- Passes a rod's pull to three nested compression springs that balance a robot's arm.
- Datum: the rod's upper end face. The rod is 50.8 mm across, with an M20 thread 42 mm deep in that end.
- The springs push upward from below. Their upper ends lie at +12, +7 and +2 mm, outer to inner. Outside and inside diameters are 240/194, 184/148 and 138/111 mm. Each must stay centred.
- Loads at full stroke: about 10.3, 6.6 and 3.6 kN, outer to inner.
- The can slides over everything at assembly through a 244 mm ring. Bushes guide the rod, so nothing here may rub.
- The closed end of the can is at +59 mm, and any screw head must fit below it.
- At full stroke a fixed tube of 100 mm diameter comes up to −34 mm.
- Greasy, closed space; up to 338 mm of travel in a cycle.
- 300 a year.

Everything here is round and on one axis, so it is a turned disc. The springs end at three heights, and I use the steps between them as pilots of 191, 145 and 108 mm. Each fits inside its spring with 3 mm of play on diameter.

The steps also put metal where the bending grows. The rim over the outer spring is 14 mm thick, then the disc is 19 and 24 mm toward the middle. Taken as a simple cantilever, the three loads give about 24 MPa at the inner pilot's edge and 74 at the rim of the screw's head, where the disc is 37 mm thick, so S235 is enough.

The outside is 240 mm and passes the 244 mm ring with 2 mm all round. A socket 8 mm deep centres the piston on the rod. One M20 screw goes through a 22 mm hole, and a 70 mm boss spreads its head's load. The head ends at +57 mm, 2 mm short of the can's end.

CAD program (CadQuery, mm):

```python
"""Piston. z = 0 is the outer spring's seat, 12 mm above the rod's end face."""

import cadquery as cq

CLEAR = {3: 3.4, 4: 4.5, 5: 5.5, 6: 6.6, 8: 9, 10: 11, 12: 13.5, 16: 17.5, 20: 22}
ROD_D = 50.8
SPRING_STEP = 5
SPRINGS = {"Outer": (240, 23, 9.5), "Middle": (184, 18, 12.5), "Inner": (138, 13.5, 17)}

PISTON_T = 25
PISTON_SUNK = 12

# A step for each spring, which centres it by its inside
pilots = [outside - 2 * wire - 3 for outside, wire, _ in SPRINGS.values()]
boss = -PISTON_SUNK - 8

# it runs clear of the shell
part = (
    cq.Workplane("XY")
    .circle(SPRINGS["Outer"][0] / 2)
    .extrude(14)
    .edges("%CIRCLE")
    .chamfer(1)
    .faces(">Z")
    .workplane()
    .circle(70 / 2)
    .extrude(PISTON_T - 14)
    .faces(">Z")
    .edges()
    .chamfer(1)
)

for d in pilots[:-1]:
    part = part.faces("<Z").workplane().circle(d / 2).extrude(SPRING_STEP).faces("<Z").edges().chamfer(1)

part = (
    part.faces("<Z")
    .workplane()
    .circle(pilots[-1] / 2)
    .extrude(-boss - SPRING_STEP * (len(pilots) - 1))
    .faces("<Z")
    .edges()
    .chamfer(3)
)

# the rod's end sits in the boss, its screw passes through
part = (
    part.faces("<Z")
    .workplane()
    .cboreHole(CLEAR[20], ROD_D + 0.2, -PISTON_SUNK - boss)
    .faces("<Z")
    .edges(cq.selectors.RadiusNthSelector(0))
    .chamfer(1)
)

result = part
```
